This part bridges a robot's two shoulder blocks and carries the turning neck with its belt motor. Datum: the neck axis, at the blocks' top face; x sideways, y to the rear.

- The blocks support it from x = ±118 outward. M5 screws pass at (±139.6, 21.1) and (±144.8, −28.6).
- The neck's bearing housing stands on top: spigot 44 mm, 2 mm deep, and four M4 screws at (±23, ±11.5).
- The NEMA 17 motor stands on top at y = 67.3, shaft down: pilot 22 mm, four M3 on a 31 mm square. It must shift at least 1 mm each way along y to tighten the belt, which runs underneath.
- Two shell brackets on top, each with M4 screws at x = ±112, y = 18 and 30.
- Load: 61 N sideways on the head, 226 mm up.
- Indoors. 100 a year.

Every interface lies on one level, so this can be a flat plate: 4 mm S235, laser cut, drilled, tapped and zinc plated. In steel 4 mm thick an M4 thread has more than five turns, so the housing and the brackets screw straight in without nuts.

The push on the head makes 61 × 0.226 = 14 N m. Half of it bends each side of the bridge. The weakest place is beside the two 36 × 44 mm windows, where 34 mm of plate remains. There 4.3 N m gives about 48 MPa, a fifth of yield.

The centre hole is 44.3 mm, so the housing's spigot places the neck. The motor's four holes and its pilot hole are slots 3 mm longer than they are wide. The motor slides 1.5 mm either way to tighten the belt. Behind the neck the outline narrows to a tongue, 54 mm wide at its end, that carries the 42 mm motor.

The part in CadQuery (millimetres):

```python
"""Neck deck."""

import cadquery as cq

SHOULDER_Z = 1120
CLEAR = {2.5: 2.9, 3: 3.4, 4: 4.5, 5: 5.5, 6: 6.6, 8: 8.5}  # clearance holes
LUG_FOOT = (18, 30)
YOKE_X = 112
SHOULDER_X = 178
SHOULDER_TOE = 6  # the axes are toed out so that a raised arm passes the screen
BLOCK_BOLTS = (-36, 25)
NEMA_HOLES = 31
NEMA_PILOT = 22
DECK_T = 4
HOUSING_PILOT = 44
HOUSING_SCREWS = (46, 23)
NECK_MOTOR_Y = 67.3


def grid(width, depth, x=0, y=0):
    return [(x + i * width / 2, y + k * depth / 2) for i in (-1, 1) for k in (-1, 1)]


def both(place):
    """A place on the left and its twin on the right."""
    return [(place[0], *place[1:]), (-place[0], *place[1:])]


def symmetric(half):
    return [*half, *((-x, y) for x, y in half[::-1])]


def lug_screws(x, parting):
    return [place for y in LUG_FOOT for place in both((x, parting + y))]


def shoulder_frame(s):
    """x along the shoulder axis, at the side of the chest; s is 1 on the left and -1 on the right."""
    return cq.Location((s * SHOULDER_X, 0, SHOULDER_Z), (0, 0, s * SHOULDER_TOE))


BLOCK_BOLT_PLACES = [
    (shoulder_frame(s) * cq.Location((s * BLOCK_BOLTS[0], v * BLOCK_BOLTS[1], 0))).toTuple()[0][:2]
    for s in (1, -1)
    for v in (-1, 1)
]

windows = (
    cq.Workplane("XY")
    .pushPoints(both((62, 0)))
    .box(36, 44, DECK_T, centered=(True, True, False))
    .edges("|Z")
    .fillet(8)
)

deck = (
    cq.Workplane("XY")
    .polyline(symmetric([(156, -40), (156, 38), (44, 38), (27, NECK_MOTOR_Y + 25)]))
    .close()
    .extrude(DECK_T)
    .edges("|Z")
    .fillet(6)
    .pushPoints([(0, 0)])
    .circle((HOUSING_PILOT + 0.3) / 2)
    .cutBlind(DECK_T)
    .pushPoints(BLOCK_BOLT_PLACES)
    .circle(CLEAR[5] / 2)
    .cutBlind(DECK_T)
    .pushPoints(grid(*HOUSING_SCREWS) + lug_screws(YOKE_X, 0))
    .circle(4 / 2)
    .cutBlind(DECK_T)
    .cut(windows)
    # the motor slides in these to tension the belt
    .pushPoints(grid(NEMA_HOLES, NEMA_HOLES, y=NECK_MOTOR_Y))
    .slot2D(3 + CLEAR[3], CLEAR[3], 90)
    .cutBlind(DECK_T)
    .pushPoints([(0, NECK_MOTOR_Y)])
    .slot2D(3 + NEMA_PILOT + 0.4, NEMA_PILOT + 0.4, 90)
    .cutBlind(DECK_T)
)

result = deck
```
